- Carries the rear caster of a 38 kg indoor robot and slides up and down, so that the driven wheels stay loaded on uneven floors.
- Datum: the top face of the fixed foot; the part hangs through it and rests on it.
- Two plain bushes, 20 mm bore, 23 mm outside and 15 mm long, lie from 0.5 to 15.5 and from 48.5 to 63.5 mm below. Their seats open to 24 mm at the foot's end faces. The foot ends 64 mm below, where the heads of its three M4 screws, 7 mm across and 4 mm high, stand evenly spaced on a 41 mm circle.
- The caster's M8 stem, 25 mm long, screws in from underneath. Its seat is 69 mm below, with the caster's own hexagon, 17 mm across and 4 mm high, right under it, and it must be possible to hold the part while tightening.
- Above the foot is a 30 mm bore. Its floor, 12 mm up, has an 18 mm hole for the spring and is the upper stop.
- Travel: 8 mm.
- Spring: 16 mm outside, 13 mm inside, pushing down with 20 to 42 N.
- Worst load: 190 N, half the robot's weight, acting 17 mm off the axis.
- Four a year.

One turned piece does the sliding, stopping and spring-seating. Stainless 303 machines well and gives the plain bushes a shank that won't rust.

The shank is 19.95 mm for the 20 mm bushes. The worst load comes at the upper stop, where the lower end has risen into the lower bush and leaves 8 mm of full shank in it. The two bearing lengths are then 44.5 mm apart between centres, so the off-centre load puts 190 × 17/44.5 = 73 N on each, only 0.5 MPa over 20 by 8 mm.

The head is 25 mm across: wider than the 24 mm mouth above the bush, so it rests on the foot, and wider than the 18 mm hole, so it stops against the floor above. Of the 12 mm between the two faces, a 4 mm head leaves the 8 mm of travel. A 12 mm peg on top centres the spring.

The M8 thread is 27 mm deep for the 25 mm stem. Two flats, 17 mm across and 4.5 mm high, take a spanner at the lower end. At rest they sit just below the foot, level with the heads of its screws. These leave gaps of 28.5 mm, too narrow for the jaws of a 17 mm spanner, so the caster must be tightened before the foot's screws go in. Then a thin spanner, at most 4 mm thick, can reach the flats, and the screws still pass the caster when it is swivelled away from them. An ordinary 17 mm spanner is thicker than the flats are high, and would catch the caster's hexagon too.

The model, in CadQuery:

```python
"""Caster strut.

z = 0 is its lower end, the caster's seat; at rest the foot's top face, the brief's datum, lies at z = 69.
"""

from math import radians, tan
import cadquery as cq

LEFT, RIGHT = -1, 1
SIDES = (LEFT, RIGHT)
PITCH = {3: 0.5, 4: 0.7, 5: 0.8, 6: 1, 8: 1.25}
CORE = {3: 2.5, 4: 3.3, 5: 4.2, 6: 5, 8: 6.8}
LEAD_IN = 0.5
REAR_SHELF_Z = 106
CASTER_H = 63
CASTER_STEM = 25
SPIGOT_L = 26
STRUT_D = 20
STRUT_HEAD = (25, 4)
STRUT_PEG = (12, 6)
STRUT_FLATS = (17, 4.5)
SPIGOT_TOP = REAR_SHELF_Z + SPIGOT_L


def tapped(size, depth):
    """A blind thread up from z = 0, drilled three pitches deeper; it ends in a drill's point of 118 degrees."""
    r, core_r = size / 2, CORE[size] / 2
    drilled = depth + 3 * PITCH[size]
    tip = drilled + core_r / tan(radians(59))
    return (
        cq.Workplane("XZ")
        .polyline([(0, 0), (r, 0), (r, depth), (core_r, depth), (core_r, drilled), (0, tip)])
        .close()
        .revolve(360, (0, 0), (0, 1))
    )


STRUT_L, STRUT_TAP = SPIGOT_TOP - CASTER_H, CASTER_STEM + 2

strut = (
    cq.Workplane("XY")
    .circle((STRUT_D - 0.05) / 2)
    .extrude(STRUT_L)
    .faces("<Z")
    .edges()
    .chamfer(LEAD_IN)
    .faces(">Z")
    .workplane()
    .circle(STRUT_HEAD[0] / 2)
    .extrude(STRUT_HEAD[1])
    .faces(">Z")
    .workplane()
    .circle(STRUT_PEG[0] / 2)
    .extrude(STRUT_PEG[1])
    .faces(">Z")
    .edges()
    .chamfer(LEAD_IN)
)

# flats for the spanner
flats = (
    cq.Workplane("XY")
    .pushPoints([(0, side * (STRUT_FLATS[0] / 2 + STRUT_D) / 2) for side in SIDES])
    .rect(2 * STRUT_D, STRUT_D - STRUT_FLATS[0] / 2)
    .extrude(STRUT_FLATS[1])
)

result = strut.cut(tapped(8, STRUT_TAP)).cut(flats)
```
